Each finger of a gripper hangs on a driven crank and a parallel link, which together keep the jaw upright; this is the link. Its two pins are 8 mm thick and 140 mm apart; at the palm it moves between plates 36 mm apart and straddles a gear wheel 18 mm thick and 65 mm across, whose centre is 40.5 mm from the pin, and at the far end it holds a jaw tongue 17.6 mm thick. The crank beside it, up to 11 mm from its own centre line, comes as near as 29 mm from line to line. Squeezing at the jaw's tip loads the link with up to 2.5 kN along its length, and 40 links are made a year.

Both ends have to straddle something, so the link is a bar with a fork at each end. It is 34 mm thick, 1 mm clear of each palm plate. The slots are 19 mm wide, which leaves 0.5 mm beside the wheel and 0.7 mm beside the jaw.

With the jaws closed, the wheel reaches about 55 mm up the link, so that slot runs to 62 mm from the pin. The other runs to 42 mm from its own pin. Between them 36 mm stay solid and tie the legs together.

I mill it from a 6061-T6 billet, and both pin holes run through all the legs in line. The bar is 20 mm wide with round ends, so it passes the crank with 8 mm to spare. Each leg is 7.5 mm thick. At 2.5 kN the pins press with 21 MPa, and beside the holes the legs carry 14 MPa.

The model, in CadQuery:

```python
"""Jaw link."""

import cadquery as cq

JAW_LINK = 140

result = (
    cq.Workplane("XY", origin=(JAW_LINK / 2, 0, 0))
    .slot2D(JAW_LINK + 20, 20)
    .extrude(17, both=True)
)

for x0, x1 in ((-20, 62), (JAW_LINK - 42, JAW_LINK + 20)):
    slot = (
        cq.Workplane("XY", origin=((x0 + x1) / 2, 0, 0))
        .box(x1 - x0, 20, 19)
        .edges("|Y")
        .fillet(6)
    )
    result = result.cut(slot)

pins = (
    cq.Workplane("XY")
    .pushPoints([(x, 0) for x in (0, JAW_LINK)])
    .circle(8 / 2)
    .extrude(17, both=True)
)
result = result.cut(pins)
```
